Inside a 250 A switchgear drawer, the breaker's middle supply terminal must be joined to a plug contact at the rear. The datum is the terminal's M8 screw and the pad's face, seen from the front. The breaker's case ends 10.5 to the left of the screw, and its mount reaches 46 behind the pad. The contact sits 55 to the right at the same height: two jaws grip a 5 mm conductor from both sides, with 6 mm pegs 220 behind the pad and stops 30 further on. They are drawn rearwards as the drawer is pulled, and a plug floor 204 to 207 behind the pad must take that. The tray's wall is 107 to the left. Another phase runs back 55 to the left, 35 higher, and comes down to this level from 128 behind the pad. Phases need 14 mm of air. Yearly quantity: 1,200.

The case and its mount block the direct way, so the conductor leaves to the left, runs back, crosses behind the mount and turns to the rear again. Three right-angle bends do it. The crossing lies 106 behind the pad, before the other phase starts to come down, and leaves 15 mm of air below it.

Copper ETP, 20 x 5 mm, carries 250 / 100 = 2.5 A/mm². It keeps one level all the way, so the flat blank is a straight strip with a shaped end.

That end widens to 30 mm in front of the plug's floor, then narrows to a tongue 26 wide that passes through it. The shoulders bear on the floor and keep the jaws' pull off the breaker's terminal. A 6.4 mm hole takes the pegs, and the tongue runs 40 mm past them, so the jaws' stops land on it.

The blank is laser-cut, bent with 7.5 mm inside radii, tinned, and epoxy coated between its contact faces.

The part in build123d (millimetres):

```python
"""Short line link L2. x runs to the right, y to the rear and z up; the terminal's screw stands at x = 165, z = 100, and the pad's face at y = 191."""

from math import radians, sin, tan
from types import SimpleNamespace
from build123d import *

W = 1000
FACE = -25
DROP_X = 220
DROP_PITCH = 110
PLUG_Z = 100
SHAFT_X = 237
TRAY_BACK = 375
LINK_T, LINK_BEND, CROSS_Y, LINK_SHOULDER, TONGUE = 5, 7.5, 297, 30, (26, 40)  # the tongue's width, and its reach past the jaws' pegs
JAW_Y = 411
JAW_HEEL = -13
JAW_PEG = (6, 1.2)
SHROUD_FLOOR = (20, JAW_Y + JAW_HEEL - TRAY_BACK - 0.1)
SHORT = SimpleNamespace(
    name="Short", amps=250, pitch=200, wall=180, shaft_z=100, hinge=132, yoke="Medium hinge yoke", pin="Hinge pin", rail="Tie rail",
    locks=(100,), lever=70, tail=25, window=(136, 151, 48, 72), flag_x=151.5,
    cheek=302, latch_x=198.3, nose=6, button=(12.5, 26), button_at=(FACE + 1, 28), latch_hole=(-7, 10.5, 15, 35, 6),
    case=(165, 105, 68), base_y=215, pad=24, poles=35, stud_x=72, stud=8, link_w=20, run_x=110, clip="Short jaw spring", clip_t=0.6, mounts=[(-53, -17.5), (53, 17.5)])
CUT, KEEP = Mode.SUBTRACT, Mode.INTERSECT
BOTH = (-1, 1)


def outline(*corners):
    """A face through corners (u, v) or (u, v, radius)."""
    points, ends, edges = [Vector(c[:2]) for c in corners], [], []
    for k, corner in enumerate(corners):
        here, r = points[k], corner[2] if len(corner) > 2 else 0
        back, on = (points[k - 1] - here).normalized(), (points[(k + 1) % len(points)] - here).normalized()
        half = radians(back.get_angle(on)) / 2
        ends.append((here + back * r / tan(half), here + on * r / tan(half)))
        if r:
            edges.append(Edge.make_three_point_arc(ends[k][0], here + (back + on).normalized() * (r / sin(half) - r), ends[k][1]))
    edges += [Edge.make_line(a[1], b[0]) for a, b in zip(ends, ends[1:] + ends[:1]) if (a[1] - b[0]).length > 1e-5]
    face = Face(Wire.combine(edges, tol=1e-4)[0])
    return face if face.normal_at().Z > 0 else -face


def folded(path, t, side=1, r=None):
    """The section of a strip of thickness t bent along a path; the metal lies to its left (1), its right (-1) or astride it (0)."""
    points, r = [Vector(p) for p in path], r or t
    ways = [(b - a).normalized() for a, b in zip(points, points[1:])]
    left, right = [], []
    for point, before, after in zip(points, ways[:1] + ways, ways + ways[-1:]):
        mitre, turn = Vector(0, 0, 1).cross(before + after) / (1 + before.dot(after)), round(before.cross(after).Z, 6)
        for edge, sign in ((left, 1), (right, -1)):
            at = point + mitre * t * (side + sign) / 2
            edge.append((at.X, at.Y, 0 if not turn else r if turn * sign > 0 else r + t))
    return outline(*right, *left[::-1])


def discs(d, points=((0, 0),)):
    return [Pos(u, v) * Face(Wire.make_circle(d / 2)) for u, v in points]


def on_x(x, *faces):
    """Faces drawn in (y, z), on the plane at x, facing +x."""
    return Sketch([Plane.YZ.offset(x) * f for f in faces])


def on_y(y, *faces):
    """Faces drawn in (x, z), on the plane at y, facing +y."""
    return Sketch([Plane((0, y, 0), (1, 0, 0), (0, 1, 0)) * upward(f.mirror(Plane.XZ)) for f in faces])


def on_z(z, *faces):
    """Faces drawn in (x, y), on the plane at z, facing +z."""
    return Sketch([Plane.XY.offset(z) * f for f in faces])


def upward(face):
    return face if face.normal_at().Z > 0 else -face


def power_link(size, phase, plan, step_y):
    """A flat link from a pole of the breaker to a pair of jaws: bent to the plan, and stepped on edge to the plugs' level.
    Its tongue passes the floor of the plug, on which its shoulders bear as the drawer is drawn."""
    z, shoulder, end, half = size.shaft_z + (1 - phase) * size.poles, TRAY_BACK + SHROUD_FLOOR[0] - 0.2, JAW_Y + TONGUE[1], TONGUE[0] / 2
    level = [(0, z), (step_y, z), (step_y + 42, PLUG_Z), (TRAY_BACK, PLUG_Z)] if z != PLUG_Z else [(0, z), (TRAY_BACK, z)]
    edge = [(TRAY_BACK, size.link_w / 2), (shoulder - 10, LINK_SHOULDER / 2), (shoulder, LINK_SHOULDER / 2), (shoulder, half), (end - 2, half), (end, half - 2)]
    tongue = outline(*[(y, PLUG_Z + s * v) for s in BOTH for y, v in edge[::s]])
    way = 1 if plan[0][0] > SHAFT_X else -1
    with BuildPart() as link:
        extrude(on_z(0, folded([(SHAFT_X + way * (size.stud_x - size.link_w / 2), plan[0][1]), *plan, (plan[-1][0], end)], LINK_T, 0, LINK_BEND)), size.pitch)
        extrude(on_x(0, *(folded(level, size.link_w, 0, 3) + tongue).faces()), W, mode=KEEP)
        extrude(on_y(plan[0][1], *discs(size.stud + 1, [(SHAFT_X + way * size.stud_x, z)])), LINK_T, both=True, mode=CUT)
        extrude(on_x(plan[-1][0], *discs(JAW_PEG[0] + 0.4, [(JAW_Y, PLUG_Z)])), LINK_T, both=True, mode=CUT)
    return link.part


def pad_y(size):
    return size.base_y - size.pad - LINK_T / 2


size = SHORT
phase = 1

x = DROP_X + (phase - 1) * DROP_PITCH

result = power_link(size, phase, [(size.run_x, pad_y(size))] + ([(size.run_x, CROSS_Y), (x, CROSS_Y)] if x != size.run_x else []), CROSS_Y + 22)
```
